The steel hood over a saw blade stands on a foot behind the spindle housing and needs a second, rigid support on the housing itself, so that it does not shake at the spindle's 42 Hz. The housing is a steel tube 83 mm in diameter; a flat stay from the hood, 4 mm thick, crosses above it with its underside 43 mm over the spindle axis, and is held by two M6 x 12 screws 28 mm in front of the axis, 18 and 62 mm from the housing's blade end. Offcuts fall past the stay's front edge, 46 mm in front of the axis, and the support must stay behind that line. Sixty are needed a year, for use in abrasive dust.

What is missing is a flat, threaded face on a round tube. A small block of S235 gives it, since that steel can be welded to the housing, and its hollow is milled to the tube's 83 mm so that it sits without rocking.

The block is 64 mm long, 20 wide and 24 high. Its flat face lies 43 mm from the housing's axis, 1.5 mm above the top of the tube, so the stay passes over without touching. Centred 28 mm in front of the axis, the block reaches to 38 mm and stays 8 mm behind the line where offcuts fall.

Two M6 holes, 44 mm apart, go right through to the hollow. There are 12.4 mm of steel on their centreline, and the screws use 8 mm of it after the 4 mm stay, so they cannot bottom on the tube.

CAD program (CadQuery, mm):

```python
"""Hood seat, drawn upside down: the flat face for the stay lies on z = 0, and +Y points to the front."""

import cadquery as cq

HOUSING_D = 83
SADDLE_H = 24
SEAT_Y = -28
SEAT_UP = 43
SEAT_L = 64
SEAT_W = 20
SEAT_HOLES = 44

# A block on z = 0, hollowed for the housing, whose axis lies along X at z = 43, 28 behind the block's middle
housing = (
    cq.Workplane("YZ")
    .center(SEAT_Y, SEAT_UP)
    .circle(HOUSING_D / 2)
    .extrude(SEAT_L, both=True)
)

result = (
    cq.Workplane("XY")
    .box(SEAT_L, SEAT_W, SADDLE_H, centered=(True, True, False))
    .cut(housing)
    .copyWorkplane(cq.Workplane("XY", origin=(0, 0, SADDLE_H)))
    .rarray(SEAT_HOLES, 1, 2, 1)
    .hole(6)
)
```
